This tube encloses a motor and its circuit board between two end pieces, as a flameproof case tested at 10 bar. The end pieces' shoulders are 314 mm apart; each enters the tube by 16 mm with a 66.9 mm land, an O-ring within the first 3.6 mm and then an M66 × 1 thread, whose hand is still open. Neither end piece can turn when the case is closed, since leads already join them. The contents need 63 mm of bore, lift parts pass 38 mm from the axis on both sides, and ten tubes a year are needed for use outdoors.

If neither end can turn, the tube must. I cut a right hand thread in front and a left hand one behind, so turning the tube alone draws both ends home and the leads stay untwisted.

It is turned from 304 stainless tube, 70 mm outside and 65 mm inside. That leaves 3 mm to the passing lift parts, and the steel needs no paint on a surface that a strap wrench will grip.

Each mouth is 67 mm for the land and O-ring, with a lead-in for the ring, and the thread follows. The wall under pressure is thinnest at the O-ring, 1.5 mm, where 10 bar give 1 × 33.5/1.5 = 22 MPa.

The same pressure pushes each end with π/4 × 67² = 3.5 kN. Eleven turns engage, and take it with about 3,500/(π × 66 × 11 × 0.5) = 3 MPa of shear.

CAD program (build123d, mm):

```python
"""Barrel. Tube, threaded M66x1, right hand in front and left hand behind: turned alone, it draws flange and cap home without twisting the leads.
Eleven turns engage at each end, and bear 3 MPa of shear under the 3.5 kN of the test pressure. The threads are drawn as plain 66 mm bores; z = 0 is the front end."""

from build123d import *

BARREL_D = 70
BARREL_BORE = 65
BARREL_ENDS = (-174, 140)
BARREL_THREAD = 66
BARREL_SEAT = 67
BARREL_SPIGOT = 16


def section(corners):
    """Half of a round piece as (radius, z); a third number chamfers its corner."""
    points = []
    for before, corner, after in zip([corners[-1], *corners], corners, [*corners[1:], corners[0]]):
        p = Vector(corner[0], 0, corner[1])
        points += [p + (Vector(q[0], 0, q[1]) - p).normalized() * corner[2] for q in (before, after)] if len(corner) > 2 else [p]
    return Face(Wire.make_polygon(points))


def turn(*corners, mode=Mode.ADD):
    revolve(section(corners), Axis.Z, mode=mode)


def barrel_section(thread):
    """The tube's section, with the given diameter where it is threaded."""
    length = BARREL_ENDS[1] - BARREL_ENDS[0]
    end = [(BARREL_D / 2, 0), (BARREL_SEAT / 2 + 0.5, 0), (BARREL_SEAT / 2, 0.8), (BARREL_SEAT / 2, 4), (thread / 2, 4 + (BARREL_SEAT - thread) / 2), (thread / 2, BARREL_SPIGOT + 2), (BARREL_BORE / 2, BARREL_SPIGOT + 2.1)]
    return [*end, *[(r, length - z) for r, z in reversed(end)]]


with BuildPart() as part:
    turn(*barrel_section(BARREL_THREAD))

result = part.part
```
